Design the rotating part that moves the liquid in a vertical coolant pump. It sits on the foot of the motor shaft, in a spiral chamber. Heights are from the underside of the chamber's roof.

- 8 m of head with the valve shut, 65 L/min with it open, at 3,450 rpm, clockwise from above. At most 0.515 N m at any flow.
- Inlet: a 29 mm hole in the roof, round the shaft. Chips up to 2 mm pass.
- Shaft: 9.96 mm nose, ending 14 mm below; a shimmed shoulder, 16 mm across, faces down 1 mm above.
- A loose 3 x 14 mm cross pin, centred 1.8 mm below, is fitted first and must be kept in.
- An M5 screw with a 15 mm washer clamps from below.
- Chamber: nearest wall at 43 mm radius, floor 20.5 mm below.
- Thrust of 200 N upward, lifting the part about 0.2 mm; 35 N sideways; 2.5 N m at motor stall.
- Water emulsion or light oil; dry running.
- 3,000 a year.

Head sets the diameter. At 80 mm the rim runs at π × 0.08 × 3,450 / 60 = 14.4 m/s, and u²/2g gives 10.6 m, which leaves 2.6 m for losses.

The impeller is semi-open, because chips would lodge in the close running ring of a closed one. Six vanes stand on a 2.5 mm back plate and face the roof. They clear it by 0.5 mm at rest and 0.3 mm under thrust, so nothing rubs when dry.

Torque must stay under 0.515 N m at any flow, so the vanes are only 4.5 mm high and lean back to 17 degrees at the rim. The estimated peak is 0.495 N m, still to be tested.

A pocket in the hub's top slides up over the pin. At stall each pin end pushes with about 2.5 / (2 × 0.006) = 208 N. The pocket's closed ends keep the pin in. They make the hub 19 mm across, which leaves a 5 mm ring for the inlet.

The hub reaches 0.5 mm past the shaft's end, so the screw clamps the hub.

Investment casting in stainless 304 forms the 2.5 mm curved vanes directly; only their tops, the hub's ends, bore and pocket are machined. Then it is balanced.

The model, in CadQuery:

```python
"""Impeller. Z points up, and the underside of the chamber's roof is at z = 25."""

from math import cos, radians, sin
import cadquery as cq

JOINT_Z = 25  # underside of the chamber's roof
NOSE_D = 10
NOSE_Z = 26.25
IMPELLER_D = 80
VANES = 6
VANE_T = 2.5
VANE_PATH = ((15, 0), (28, 55), (38, 92))  # radius and angle
VANE_GAP = 0.5  # at rest, set with the shim; the thrust closes it to about 0.3
PLATE_Z = (17.5, 20)
SHIM_T = 0.25
HUB_Z = (10.5, NOSE_Z - SHIM_T)
IMPELLER_HUB = 19
PIN_POCKET = (16, 3.5, 1.25)  # length, width, corner radius
PIN_FLOOR = 21.2


def polar(r, angle):
    return r * cos(radians(angle)), r * sin(radians(angle))


def turned(*points):
    """A solid of revolution about Z, from points of radius and height."""
    return cq.Workplane("XZ").polyline(points).close().revolve(360, (0, 0, 0), (0, 1, 0))


def vane_side(offset):
    """Start, middle and end of the vane's camber arc, offset from its centre."""
    points = [cq.Vector(*polar(*spot)) for spot in VANE_PATH]
    camber = cq.Edge.makeThreePointArc(*points)
    center = camber.arcCenter()
    scale = 1 + offset / camber.radius()
    return [(center + (point - center) * scale).toTuple()[:2] for point in points]


def impeller_casting(stock=0):
    """Back plate, hub and backward-curved vanes."""
    r, foot, head = IMPELLER_D / 2, HUB_Z[0] - stock, HUB_Z[1] + stock
    outer, inner = vane_side(VANE_T / 2), vane_side(-VANE_T / 2)
    vane = (
        cq.Workplane("XY", origin=(0, 0, PLATE_Z[1]))
        .moveTo(*outer[0])
        .threePointArc(outer[1], outer[2])
        .tangentArcPoint(inner[2], relative=False)
        .threePointArc(inner[1], inner[0])
        .tangentArcPoint(outer[0], relative=False)
        .close()
        .extrude(JOINT_Z - VANE_GAP - PLATE_Z[1] + stock)
    )
    body = turned(
        (0, foot),
        (9 - stock / 10, foot),
        (9, HUB_Z[0] + 0.5),
        (11, PLATE_Z[0]),
        (r, PLATE_Z[0]),
        (r, PLATE_Z[1]),
        (12, PLATE_Z[1]),
        (IMPELLER_HUB / 2, PLATE_Z[1] + 2.5),
        (IMPELLER_HUB / 2, head),
        (0, head),
    )
    for i in range(VANES):
        body = body.union(vane.rotate((0, 0, 0), (0, 0, 1), i * 360 / VANES))
    return (
        body.edges()
        .filter(lambda e: abs(e.Center().z - PLATE_Z[1]) < 0.01 and not e.IsClosed())
        .fillet(0.6)
    )


bore = cq.Workplane("XY").circle(NOSE_D / 2).extrude(HUB_Z[1])
pocket = (
    cq.Workplane("XY", origin=(0, 0, PIN_FLOOR))
    .rect(PIN_POCKET[0], PIN_POCKET[1])
    .extrude(HUB_Z[1] - PIN_FLOOR)
    .edges("|Z")
    .fillet(PIN_POCKET[2])
)

result = impeller_casting().cut(bore).cut(pocket)
```
